Piezo ceramic cracks in tension, so the actuator of this gas valve is kept squeezed by disc springs. The part wanted here stands under the actuator, takes its thrust down to a fixed bridge and receives the springs' push. Heights are from the bridge's top, on the valve axis.

- Bridge: a flat tongue 5.4 mm wide.
- Disc springs: 10 mm outside, 5.2 mm inside. They need centring, and push up with 147 N at height 6.87 mm.
- Surrounding tube: bore 8.2 mm up to height 4.07 mm, 11.7 mm above that. It slides up 0.05 mm round this part.
- Actuator: a hardened ball tip of 2 mm radius, centre at 10.68 mm, to be held on the axis.
- Thrust: opening the valve puts 160 N on the bridge, so the ball presses with 160 + 147 = 307 N.
- Day and night duty in dry air, 5 to 50 °C.
- 4,000 a year.

A hard ball pressing 307 N into a small seat, day and night, would dent soft steel, and any dent takes away stroke. I therefore turn the pin from 17-4PH and harden it to 42 HRC.

It is a stem with a head. The stem is 5 mm in diameter, which centres the springs with 0.1 mm of play all round and stands wholly on the 5.4 mm tongue. It is 6.87 mm long, so the head's underside meets the springs at their fitted height. On the foot, 4.6 mm across inside its chamfer, 160 N gives 160 / 16.6 = 10 MPa.

The head is 11.5 mm across and 2.5 mm thick. In the 11.7 mm bore it keeps the pin upright and still slides.

A 120° cone, 1 mm deep, centres the ball. They touch on a 2 mm circle, directly above the stem, so the thrust hardly bends the head.

CAD program (build123d, mm):

```python
"""Preload pin."""

from math import sqrt
from build123d import *

LEDGE_Z = 18.5
SEAT_DROP = 0.08  # the flat diaphragm is sprung down this far, and so follows the presser up
DIAPHRAGM_T = 0.15
PRESSER_T = 1.2
TUBE_FLOOR = 4
TUBE_STEP = 14.5
BRIDGE_T = 3
CLOSING_DISCS = dict(outside=8, inside=4.2, thick=0.4, fitted=0.49, count=7)  # each 0.6 free; stacks are picked for 160 N as fitted
PRELOAD_DISCS = dict(outside=10, inside=5.2, thick=0.4, fitted=0.56, count=5)  # each 0.7 free: 147 N
PIN_D, PIN_HEAD_T, PIN_CONE = 5, 2.5, 1
PIEZO_D = 11.5
RING_Z = LEDGE_Z + DIAPHRAGM_T
PRESSER_Z = RING_Z - SEAT_DROP
TUBE_Z = PRESSER_Z + PRESSER_T
CLOSING_Z = TUBE_Z + TUBE_FLOOR
BRIDGE_Z = CLOSING_Z + CLOSING_DISCS["count"] * CLOSING_DISCS["fitted"]
PIN_Z = BRIDGE_Z + BRIDGE_T
PRELOAD_Z = TUBE_Z + TUBE_STEP
PIN_STEM = PRELOAD_Z + PRELOAD_DISCS["count"] * PRELOAD_DISCS["fitted"] - PIN_Z
PIN_L = PIN_STEM + PIN_HEAD_T
BREAK = 0.2
UP, DOWN = (Align.CENTER, Align.CENTER, Align.MIN), (Align.CENTER, Align.CENTER, Align.MAX)


def rod(d, start, end, mode=Mode.ADD):
    with Locations((0, 0, start)):
        Cylinder(d / 2, end - start, align=UP, mode=mode)


def rims(builder, *places):
    """The round edges at each (diameter, height)."""
    return [edge for edge in builder.edges().filter_by(GeomType.CIRCLE) for d, z in places
            if abs(edge.radius - d / 2) < 0.001 and abs(edge.arc_center.Z - z) < 0.001]


with BuildPart() as pin:
    rod(PIN_D, 0, PIN_STEM)
    rod(PIEZO_D, PIN_STEM, PIN_L)
    chamfer(rims(pin, (PIN_D, 0), (PIEZO_D, PIN_L)), BREAK)
    with Locations((0, 0, PIN_L)):  # 120 degree seat for the actuator's ball tip
        Cone(0, PIN_CONE * sqrt(3), PIN_CONE, align=DOWN, mode=Mode.SUBTRACT)

result = pin.part
```
